In a monitor arm's elbow, this part carries the rear end of a gas spring up and down a screw, to suit the monitor's weight.

Datum: the screw's axis, z along it.

- The screw is M10. At its top it has a collar 10.5 mm across and 2 thick, with a short thread run-out below, which the part must pass over at its highest place.
- The part moves in a pocket 14.3 mm wide and 48 mm high, whose ends stop it. At least 22 mm of travel is needed. The pocket's flat back is 7 mm behind the axis.
- The spring's eye is 16 mm across and 8 thick, on a 7.92 mm pin 15 mm ahead of the axis.
- The spring pushes backward with up to 920 N, at up to 47 degrees above or 41 below the square to the axis.
- A gauge needs a pointer 17.5 mm behind the axis, through a slot at least 4.2 mm wide. With the part at its highest place, the pointer's middle is 14.5 mm below the pocket's top.
- Indoor use; 20,000 a year.

The slanting push tries to tip the slider on its screw. The back wall's reaction moves up to 15 × tan 47° = 16 mm above the pin's height, or 13 below. The back is 24 mm high, 11 above the pin and 13 below, so the slider stays square except under the steepest upward push, where the screw takes some bending. That height still leaves 24 mm of travel.

The shape is a nut, a fork and a pointer, each with one outline along the screw. That suits sintered steel, pressed in that direction. The thread, counterbore and pin hole are cut afterwards, and the part is blackened.

The body is 14 mm wide. The fork's ears are 2.75 mm thick with an 8.5 mm gap for the eye, so 920 N bears on the pin hole with 21 MPa. At least 10 mm of metal lies between the hole's centre and any free edge. A counterbore 11 mm across and 4.7 deep takes the collar and run-out, and leaves about 19 mm of thread.

The model, in CadQuery:

```python
"""Slider."""

import cadquery as cq

GAS_EYE = 16
GAS_T = 8
PIN_BORE = 8
ROOF = 9.5
SLIDER_H = 24
SLIDER_W = 14
SLIDER_BACK = 7
SLIDER_PIN = cq.Vector(15, -1.5)
SLIDER_EYE = 10
POINTER = cq.Vector(-17.5, -5)
POINTER_T = 2.5
ADJUST_D = 10
ADJUST_BORE = 11
COLLAR_ROOM = 4.7
SIDE = "XZ"  # side profiles are drawn here: x ahead, y up


def drilled(d, depth):
    """A hole down from z = 0 that ends in the drill's point."""
    return (
        cq.Workplane(SIDE)
        .polyline([(0, 0), (d / 2, 0), (d / 2, -depth), (0, -depth - 0.3 * d)])
        .close()
        .revolve(360, (0, 0), (0, 1))
    )


def slider_body():
    """The slider's nut, its fork and its pointer in one."""
    front, tip = SLIDER_PIN.x - GAS_EYE / 2 - 0.5, SLIDER_PIN.x + SLIDER_EYE
    nut = (
        cq.Workplane("XY", origin=(-SLIDER_BACK, 0, ROOF - SLIDER_H))
        .box(front + SLIDER_BACK, SLIDER_W, SLIDER_H, centered=(False, True, False))
        .edges("|Z and <X")
        .fillet(0.8)
    )
    ears_bottom = SLIDER_PIN.y - SLIDER_EYE
    fork = cq.Workplane("XY", origin=(front, 0, ears_bottom))
    ears = fork.box(
        tip - front, SLIDER_W, ROOF - ears_bottom, centered=(False, True, False)
    ).cut(
        fork.box(tip - front, GAS_T + 0.5, ROOF - ears_bottom, centered=(False, True, False))
    )
    pointer = (
        cq.Workplane("XY", origin=(0, 0, POINTER.y - POINTER_T / 2))
        .polyline([(-SLIDER_BACK, -1.8), (-SLIDER_BACK, 1.8), (POINTER.x, 1), (POINTER.x, -1)])
        .close()
        .extrude(POINTER_T)
    )
    return nut.union(ears).union(pointer)


bore = cq.Workplane("XY", origin=(0, 0, ROOF - SLIDER_H)).circle(ADJUST_D / 2).extrude(SLIDER_H)
pin_bore = (
    cq.Workplane(SIDE)
    .center(SLIDER_PIN.x, SLIDER_PIN.y)
    .circle(PIN_BORE / 2)
    .extrude(SLIDER_W, both=True)
)

result = (
    slider_body()
    .cut(bore)
    .cut(drilled(ADJUST_BORE, COLLAR_ROOM).translate((0, 0, ROOF)))  # clears the screw's collar and run-out
    .cut(pin_bore)
)
```
